- The rotating block of a bent-axis hydraulic motor: oil at up to 400 bar in its bores drives seven pistons. 3,000 a year, up to 4,000 rpm.
- Datum: the swivel pivot on the block's axis, z rearward.
- Pistons: 26 diameter, evenly spaced on a 93 circle. Their crowns reach z = 98 at most, and the last ring edge comes forward to z = 48.4.
- The pistons' tapered shanks lean on the bore walls and turn the block.
- Centre pin: 24 diameter, reaching z = 86, with a spring that needs a floor at z = 100.
- Lens plate behind: convex running face of 250 radius, apex at z = 109, 104 across. Its two kidney ports are 13 wide on a radius of 34. Its centre is drained.
- Housing room: 146 across.

The bores and the rear face rub under oil, and the iron between them holds 400 bar. GJS-600 is turned and bored, nitrided to 55 HRC, then honed in the bores and lapped on the face.

The block is 134 mm across, which fits the room with 6 mm to spare and leaves 7.5 mm outside each bore. Taken as a thick ring of 13 mm inner and 20.5 mm outer radius, that wall has its highest hoop stress at the bore: roughly 40 MPa x (20.5² + 13²) / (20.5² - 13²) = 94 MPa, a quarter of the iron's 370 MPa proof stress. The bores run from z = 44 to 100: the crown stops 2 mm short of the floor, and the rings stay clear of the entry. A 30° cone at each mouth closes the rings as the block goes on.

The rear face is hollow to 250 mm radius, so it centres on the lens. Each bore opens through a short curved slot on the 34 mm radius and a 12 mm drilling slanted at 28°, because the ports lie further in than the bores. A 10 mm hole drains the centre.

The part in build123d (millimetres):

```python
"""Cylinder block."""

import math
from build123d import *

PISTONS = 7
BORE = 26
BORE_CIRCLE = 93
BLOCK_D, BLOCK_FRONT, BORE_FLOOR, BLOCK_SHOULDER, BLOCK_VENT = 134, 44, 100, 106, 10
CENTRE_PIN = 24
BORE_LEAD = (28, 30)
DOME_APEX = 109
DOME_RADIUS = 250
DOME_D = 104
KIDNEY_RADIUS = 34
KIDNEY_WIDTH = 13
PORT_ARC, PORT_FLOOR, PORT_DRILL, PORT_SLANT, PORT_DEPTH = 18, 98, 12, 28, 24  # the block's kidney ports
SPOT_HEIGHT = 12
UP, DOWN = (Align.CENTER, Align.CENTER, Align.MIN), (Align.CENTER, Align.CENTER, Align.MAX)


def sin(a):
    return math.sin(math.radians(a))


def cos(a):
    return math.cos(math.radians(a))


def tan(a):
    return math.tan(math.radians(a))


def leg(hypotenuse, other):
    return math.sqrt(hypotenuse**2 - other**2)


def circle(d, n=PISTONS, start=90):
    return [(d / 2 * cos(start + 360 * k / n), d / 2 * sin(start + 360 * k / n)) for k in range(n)]


def dome(r):
    """Where the running face of block and lens lies at this radius."""
    return DOME_APEX + DOME_RADIUS - leg(DOME_RADIUS, r)


def hole(mouths, d, depth, **more):
    """Holes that run down -z from their mouths; spot and countersink are diameters, lead the diameter and half angle of an entry cone, blend the radius round the floor."""
    return dict(mouths=mouths, d=d, depth=depth, **more)


def lead_depth(h):
    return (h["lead"][0] - h.get("tap", h["d"])) / 2 / tan(h["lead"][1])


def drill(*holes):
    """Cuts holes, threads, spot faces, countersinks and entry cones in the part that is being built."""
    cutters = []
    for h in holes:
        steps = [(h["d"], h["depth"], 1), (h.get("tap"), h.get("tap_depth"), 1), (h.get("spot"), 0, SPOT_HEIGHT)]
        with BuildPart(mode=Mode.PRIVATE) as cutter:
            for d, depth, above in steps:
                if d:
                    with Locations((0, 0, -depth)):
                        Cylinder(d / 2, depth + above, align=UP)
            if "blend" in h:
                fillet(cutter.edges().group_by(Axis.Z)[0], h["blend"])
            if "lead" in h:
                Cone(h.get("tap", h["d"]) / 2, h["lead"][0] / 2, lead_depth(h), align=DOWN)
            if "countersink" in h:
                Cone(0, h["countersink"] / 2, h["countersink"] / 2, align=DOWN)
        cutters += [mouth * cutter.part for mouth in h["mouths"]]
    add(cutters, mode=Mode.SUBTRACT)


def half_section(*points):
    """A face to revolve about z, through (r, z); a third value is the radius of the arc that leads there."""
    with BuildSketch(Plane.XZ) as section:
        with BuildLine():
            for a, b in zip(points, points[1:] + points[:1]):
                RadiusArc(a[:2], b[:2], -b[2]) if len(b) > 2 else Line(a[:2], b)
        make_face()
    return section.sketch


def kidneys(arc, count, start):
    """Curved slots on the port circle; the arc runs between the centres of their ends."""
    with BuildSketch() as slots:
        for k in range(count):
            with BuildLine(mode=Mode.PRIVATE):
                middle = CenterArc((0, 0), KIDNEY_RADIUS, start + 360 * k / count - arc / 2, arc)
            SlotArc(middle, KIDNEY_WIDTH)
    return slots.sketch


BLOCK_REAR = dome(DOME_D / 2)
BLOCK_PROFILE = [(BLOCK_D / 2 - 2, BLOCK_FRONT), (BLOCK_D / 2, BLOCK_FRONT + 2), (BLOCK_D / 2, BLOCK_SHOULDER), (DOME_D / 2 + 4, BLOCK_REAR)]
BLOCK_PORTS = hole([Rot(0, 0, 360 * k / PISTONS) * Pos(0, KIDNEY_RADIUS, dome(KIDNEY_RADIUS)) * Rot(PORT_SLANT, 0, 0) * Pos(0, 0, 3) for k in range(PISTONS)], PORT_DRILL, PORT_DEPTH + 3)
CYLINDERS = hole([Pos(x, y, BLOCK_FRONT) * Rot(180, 0, 0) for x, y in circle(BORE_CIRCLE)], BORE, BORE_FLOOR - BLOCK_FRONT, lead=BORE_LEAD)

with BuildPart() as block:
    revolve(half_section((0, BLOCK_FRONT), *BLOCK_PROFILE, (DOME_D / 2, BLOCK_REAR), (0, DOME_APEX, -DOME_RADIUS)))
    Cylinder(CENTRE_PIN / 2, BORE_FLOOR, align=UP, mode=Mode.SUBTRACT)
    drill(CYLINDERS, hole([Pos(0, 0, BLOCK_REAR)], BLOCK_VENT, 20))
    extrude(Pos(0, 0, PORT_FLOOR) * kidneys(PORT_ARC, PISTONS, 90), BLOCK_REAR - PORT_FLOOR, dir=(0, 0, 1), mode=Mode.SUBTRACT)
    drill(BLOCK_PORTS)

result = block.part
```
